- Rear half of a mist nozzle on a window cleaning robot. It holds an ultrasonic disc and brings water to its back.
- Datum: nozzle axis at the front flange's outer face, z forward.
- Disc: 16 mm, centred at z -7, its face tilted 15 degrees toward -y. It sits in a soft ring 18.4 mm across, 13 mm inside, which must be squeezed to 2.6 mm.
- Front cap: flange back at z -1.6; its tube, 18.5 to 18.6 mm outside, enters this part and presses the ring.
- Disc lead: two 0.8 mm cores, leaving sideways at the flange, on the side toward +y.
- Water arrives along a 4 mm fibre wick that must touch the disc's back. A silicone hose, 6 mm bore, sheathes it from behind.
- Frame rails leave 24.8 mm across.
- No water pressure; constant damp.
- 120,000 a year, two in each robot.

The tilt decides the shape. I mould a cup whose floor leans 15 degrees with the disc, so the soft ring is squeezed evenly all round. The cup is about 22 mm outside, clear of the rails, with a bore of 18.8 to 18.9 mm, which admits ring and cap tube.

ABS is cheap, stands water and can be welded to a cap of the same plastic, so no screws are needed in a part this small.

Behind the floor a 12 mm chamber leaves the disc's middle free to vibrate. It narrows to a spigot 7 mm long. Outside, the spigot is 6.3 to 6.5 mm with a tapered tip, so the 6 mm hose stretches over it. Inside, 3.8 to 3.95 mm grips the 4 mm wick and keeps it against the disc.

A notch about 2.2 mm wide in the rim lets the lead out. Its edges lean 3 degrees, where the mould halves shut on each other.

The model, in CadQuery:

```python
"""Nozzle body."""

import math
import cadquery as cq

THIN = 1.6
DRAFT, FINE_DRAFT = 1, 0.5  # degrees
SHUT_OFF = 3  # lean of the edges at which the mould's halves shut on each other
SPIGOT_D, SPIGOT_BORE, SPIGOT_L = 6.3, 3.9, 7  # the bore grips the wick
NOZZLE_TILT = 15
NOZZLE_R = 11
NOZZLE_L = 14.3
NOTCH_Z = -3.2  # floor of the notch for the disc's lead
DISC_D = 16
DISC_Z = -7
SEAT_SET = 2.6


def lean(height, draft=DRAFT):
    return abs(height) * math.tan(math.radians(draft))


def peg(d, z0, z1, draft=FINE_DRAFT):
    """A round peg from z0 to its free end at z1, where it is d across; taken away, a cored hole."""
    root_r = d / 2 + lean(z1 - z0, draft)
    return (
        cq.Workplane("XZ")
        .polyline([(0, z0), (root_r, z0), (d / 2, z1), (0, z1)])
        .close()
        .revolve(360, (0, 0), (0, 1))
    )


def spigot(root):
    tip = root - SPIGOT_L
    return peg(SPIGOT_D, root, tip + 0.6, DRAFT).union(
        peg(SPIGOT_D - 2 * lean(0.6, 20), tip + 0.6, tip, 20)
    )


def disc_plane():
    """The mesh disc leans, so that the mist meets the glass."""
    tilt = math.radians(NOZZLE_TILT)
    return cq.Plane((0, 0, DISC_Z), (1, 0, 0), (0, -math.sin(tilt), math.cos(tilt)))


def above_disc(offset):
    """All the room above a plane parallel to the disc."""
    return (
        cq.Workplane(disc_plane())
        .workplane(offset=offset)
        .rect(6 * NOZZLE_R, 6 * NOZZLE_R)
        .extrude(4 * NOZZLE_R)
    )


def lead_notch(z):
    top, floor = 1.2, 1.2 - lean(z, SHUT_OFF)
    return (
        cq.Workplane("XZ", origin=(0, NOZZLE_R + 3.4, 0))
        .polyline([(-top, 0), (top, 0), (floor, z), (-floor, z)])
        .close()
        .extrude(8)
    )


pocket = 2 * (NOZZLE_R - THIN)
cavity = (
    peg(pocket - 0.1, -THIN, -NOZZLE_L)
    .intersect(above_disc(-SEAT_SET / 2))
    .union(peg(DISC_D - 4, -THIN, THIN - NOZZLE_L))
    .union(peg(SPIGOT_BORE - 0.1, -NOZZLE_L - SPIGOT_L, THIN - NOZZLE_L))
)

result = (
    peg(2 * NOZZLE_R - 0.3, -THIN, -NOZZLE_L)
    .intersect(above_disc(-SEAT_SET / 2 - THIN))
    .union(peg(DISC_D - 4 + 2 * THIN, DISC_Z, -NOZZLE_L))
    .union(spigot(-NOZZLE_L))
    .cut(cavity)
    .cut(lead_notch(NOTCH_Z))
)
```
